This is the innermost layer of a transformer's 400 V coil. It insulates the aluminium foil winding from the earthed core limb inside it, and the finished coil is lowered over the limb with it in place.

All radii are from the limb's axis. The limb is a stepped stack whose corners reach 80 mm. Its front face is 74 mm out and carries a 1 mm board, 56 mm wide. At the back a wedge, 25 mm wide, fills out to 80 mm and draws the coil's front against that board.

The foil is 410 mm high and starts at radius 82. Its inner end is welded to an upright bar, 40 x 6 mm with weld beads up to 52 mm wide, which lies against you in front. The bar should bulge the foil as little as possible. Timber blocks above and below the coil stand 420 mm apart.

The coil is dried under vacuum and then lives in oil at around 100 °C. Please plan for 3,600 a year.

Only 2 mm of radius separate the limb's corners from the foil, and that must hold both insulation and room to slide. I wind paper on a mandrel into a seamless tube 1 mm thick. Its inside radius of 81 passes the corners with 1 mm to spare, and paper takes up oil once it has been dried.

The tube isn't round. In front it has a flat, with its outer face 76 mm from the axis, so the 6 mm lead bar ends at 82 in its middle, level with the start of the foil. Its edges, 20 mm to either side, still stand out to 84.4 and bulge the turns by 2.4 mm. On a round tube the bar would stand out to 88 in its middle and 90 at its edges, and bulge every turn over it by up to 8 mm. The flat is about 62 mm wide, enough for the bar with its 52 mm of weld beads.

Inside, the flat lies at 75 mm, right on the board. There the lead has 2 mm of insulation to the limb.

At 420 mm high the tube fills the space between the blocks and stands 5 mm past the foil at each end.

The model, in build123d:

```python
"""Limb wrap. Flat in front, where the start lead lies on it."""

from build123d import *

COIL_H = 420
WRAP_T = 1
LV_RS = (82, 107)
BAR_T = 6
START_Y = -79


def flatted(radius, flat_y):
    with BuildSketch(mode=Mode.PRIVATE) as sketch:
        Circle(radius)
        with Locations((0, flat_y)):
            Rectangle(2 * radius, radius, align=(Align.CENTER, Align.MAX), mode=Mode.SUBTRACT)
    return sketch.sketch


flat_y = START_Y + BAR_T / 2
with BuildPart() as part:
    extrude(flatted(LV_RS[0], flat_y), amount=COIL_H)
    extrude(flatted(LV_RS[0] - WRAP_T, flat_y + WRAP_T), amount=COIL_H, mode=Mode.SUBTRACT)

result = part.part
```
